This flange lets a gauge or leak detector clamp onto the side port of a vacuum tee. It follows ISO 2861, size KF25.

From the sealing face: 40 mm outside, a centring-ring recess 26.2 mm across and 2.5 mm deep, a 3 mm rim, then a back sloping at 15° for the hinged clamp. Behind the slope the clamp needs everything outside 28 mm diameter clear.

The port's neck is 25.4 mm outside and 22.1 mm inside, and ends 5 mm behind the sealing face. The joint has to hold 1e-8 mbar, leave the full bore open and trap no gas. It carries a 50 N gauge and sees 150 °C in bakes. Plan on 200 a year.

The neck ends 5 mm behind the face and the recess takes 2.5 mm of that, which leaves a 2.5 mm web. The web has the neck's 22.1 mm bore, so the two meet flush and are welded from inside, through the flange.

A socket of 25.6 mm, 5 mm deep, locates the neck with 0.2 mm of play. Its back stays open to the air. The hub is 28 mm across, the most the clamp allows, so 1.2 mm of wall surrounds the socket. The flange is 10 mm long in all.

It is turned from 304L bar. The back and socket are cut first and the piece is parted off. The seal face and recess are then turned together in soft jaws, to Ra 0.8 µm on the face, so that no parted surface has to seal.

The model, in CadQuery:

```python
"""Branch flange. Seal face on z = 0."""

from math import radians, tan
import cadquery as cq

BREAK = 0.3  # small chamfer: lead-ins and broken edges
PLAY = 0.2  # of a weld socket over a turned spigot
KF_D = 40
KF_RIM = 3
KF_TAPER = 15
KF_HUB_D = 28
KF_L = 10
KF_RECESS_D = 26.2
KF_RECESS_DEPTH = 2.5
KF_SEAM_DEPTH = 5
KF_HUB_Z = KF_RIM + (KF_D - KF_HUB_D) / 2 * tan(radians(KF_TAPER))
STUB_D = 25.4
STUB_BORE = 22.1
KF_SOCKET_D = STUB_D + PLAY

flange = (
    cq.Workplane("XZ")
    .polyline([(0, 0), (KF_D / 2, 0), (KF_D / 2, KF_RIM), (KF_HUB_D / 2, KF_HUB_Z), (KF_HUB_D / 2, KF_L), (0, KF_L)])
    .close()
    .revolve(360, (0, 0), (0, 1))
    .faces("<Z").workplane()
    .cboreHole(STUB_BORE, KF_RECESS_D, KF_RECESS_DEPTH)
    .faces(">Z").workplane()
    .hole(KF_SOCKET_D, KF_L - KF_SEAM_DEPTH)  # stub socket
)
flange = flange.faces("<Z").edges().chamfer(BREAK)
flange = flange.faces(">Z").edges(cq.selectors.RadiusNthSelector(0)).chamfer(BREAK)

result = flange
```
